Between a robot's roll joint and its wrist, 102 mm apart, this link carries 150 N m of bending and 140 N m of torque. Datum is the front face of the roll joint's steel flange, 86 mm across. Eight M6 screws on a 66 mm circle must pass into threads behind it, and a 6 mm pin stands 7 mm proud at 33 mm radius, midway between two screws, on the right (looking ahead) at the height of the axis. The fixed elbow begins 6 mm behind the datum. The wrist housing seats 102 mm ahead; it is about 130 mm wide and 114 mm high, with M8 screws at ±30 mm across and ±40 mm up, and 6 mm pins at −52/0 and 52/12 mm. Wires pass through the middle. A 5 mm gauge pin must find a seat in the right side, 7 mm ahead of the datum and at the height of the axis. An M6 blanking screw sits opposite, in the left side, 18 mm ahead. Coolant splashes it; 1,500 are needed a year.

The link changes from a round joint to a square one over a short length, and weight here loads every joint behind it. A356 cast in a gravity die gives that shape directly; it is treated to T6 and milled at the joints.

One round pocket, open to the front, hollows it. It tapers from 84.5 mm so that the die's core draws out. Through it the eight M6 screws are tightened before the wrist goes on. Its floor is 11 mm thick and faced to 79 mm, just wide enough for 12 mm washers on the 66 mm circle.

The walls are about 14 mm or more. Bending needs far less: a ring of 108 and 80 mm sees under 2 MPa. The M8 threads set the size, with some 4 mm of metal between them and the pocket.

At the rear a pilot bore takes 4 mm of the steel flange, which leaves a 2 mm gap to the elbow. A 36 mm hole passes the wires.

The part in CadQuery (millimetres):

```python
"""Forearm. The datum, the front face of the steel flange, lies at x = -188; ahead is -x, right is +y and up is +z."""

import math
import cadquery as cq

STOCK = 3
LEAD_IN = 0.6
PITCH = {3: 0.5, 4: 0.7, 5: 0.8, 6: 1, 8: 1.25, 10: 1.5, 12: 1.75}
CLEARANCE = {3: 3.4, 4: 4.5, 5: 5.5, 6: 6.6, 8: 9, 10: 11, 16: 18}
DRILL_POINT = 140
ARM_GAUGE = 5
GAUGE_SEAT = 7
J4_FACE = -174
NECK_REAR = -184
NECK_FRONT = -290
NECK_R = 54
SPINDLE_FLANGE = 14
WRIST_HALF = 57
WRIST_LEFT = -64
J4_OUTPUT = 86


def blind_hole(at, way, d, depth, drill, drilled):
    """A hole whose mouth faces along way, with the drill's full diameter down to drilled and its point below."""
    over = 0.5  # how far metal may stand above the mouth
    point = drill / 2 / math.tan(math.radians(DRILL_POINT / 2))
    tool = (
        cq.Workplane("XZ")
        .polyline([
            (0, over), (d / 2, over), (d / 2, -depth),
            (drill / 2, -depth), (drill / 2, -drilled), (0, -drilled - point),
        ])
        .close()
        .revolve(360, (0, 0, 0), (0, 1, 0))
    )
    return cq.Workplane(obj=tool.val().moved(cq.Plane(origin=at, normal=way).location))


def tapped(at, way, d, depth):
    return blind_hole(at, way, d, depth, d - PITCH[d], depth + 3 * PITCH[d])


def reamed(at, way, d, depth):
    return blind_hole(at, way, d, depth, d - 0.2, depth + 1)


def spot_face(at, way, d, over):
    return cq.Workplane(cq.Plane(origin=at, normal=way)).circle(d / 2).extrude(over)


def section(x, y, z, r):
    return cq.Sketch().rect(2 * y, 2 * z).vertices().fillet(r).moved(cq.Location((0, 0, x)))


AHEAD, REAR, RIGHT, LEFT = (-1, 0, 0), (1, 0, 0), (0, 1, 0), (0, -1, 0)
SPINDLE_FACE = J4_FACE - SPINDLE_FLANGE
FOREARM_HEADS = SPINDLE_FACE - 11
WRIST_BOLTS = [(NECK_FRONT, y * 30, z * 40) for y in (-1, 1) for z in (-1, 1)]
WRIST_DOWELS = [(NECK_FRONT, -52, 0), (NECK_FRONT, 52, 12)]  # a round and a diamond pin, offset so that the wrist fits one way only
J4_DOWEL = (SPINDLE_FACE, 33, 0)
FOREARM_PLUG = (-206, -NECK_R, 0)
FOREARM_GAUGE = (-195, NECK_R, 0)

# Casting with its drafted core
forearm_body = (
    cq.Workplane("YZ")
    .placeSketch(
        section(NECK_FRONT - STOCK, -WRIST_LEFT + 2, WRIST_HALF, 12),
        section(-232, NECK_R + 3, NECK_R + 1.4, NECK_R + 1),
        section(NECK_REAR + STOCK, NECK_R + 0.2, NECK_R + 0.2, NECK_R),
    )
    .loft(ruled=True)
)
core = (
    cq.Workplane("YZ", origin=(NECK_FRONT - STOCK, 0, 0))
    .circle(84.5 / 2)
    .extrude(FOREARM_HEADS - NECK_FRONT, taper=1.5)
    .faces(">X").edges().fillet(2)
)
result = forearm_body.cut(core)

# Wrist end
result = result.cut(cq.Workplane("YZ", origin=(NECK_FRONT, 0, 0)).rect(136, 120).extrude(-4))
result = result.cut(cq.Workplane("YZ", origin=(FOREARM_HEADS, 0, 0)).circle(79 / 2).extrude(-5))
for p in WRIST_BOLTS:
    result = result.cut(tapped(p, AHEAD, 8, 20))
for p in WRIST_DOWELS:
    result = result.cut(reamed(p, AHEAD, 6, 9))

# Roll joint end: the pilot has a lead-in and alone centres the link
result = result.cut(cq.Workplane("YZ", origin=(NECK_REAR, 0, 0)).rect(120, 120).extrude(4))
pilot = (
    cq.Workplane("XY")
    .polyline([
        (SPINDLE_FACE, 0),
        (SPINDLE_FACE, J4_OUTPUT / 2),
        (NECK_REAR - LEAD_IN, J4_OUTPUT / 2),
        (NECK_REAR + 0.5, J4_OUTPUT / 2 + LEAD_IN + 0.5),
        (NECK_REAR + 0.5, 0),
    ])
    .close()
    .revolve(360, (0, 0, 0), (1, 0, 0))
)
spindle = cq.Workplane("YZ", origin=(SPINDLE_FACE, 0, 0))
result = (
    result.cut(pilot)
    .cut(spindle.circle(36 / 2).extrude(-15))
    .cut(
        cq.Workplane("YZ", origin=(SPINDLE_FACE, 0, 0))
        .polarArray(66 / 2, 22.5, 360, 8)
        .circle(CLEARANCE[6] / 2)
        .extrude(-14)
    )
    .cut(reamed(J4_DOWEL, REAR, 6, 14 - 7 + 0.5))
)

# Gauge seat and plug
result = (
    result.cut(spot_face(FOREARM_GAUGE, RIGHT, 12, 4))
    .cut(reamed(FOREARM_GAUGE, RIGHT, ARM_GAUGE, GAUGE_SEAT))
    .cut(spot_face(FOREARM_PLUG, LEFT, 12, 4))
    .cut(tapped(FOREARM_PLUG, LEFT, 6, 8))
)
```
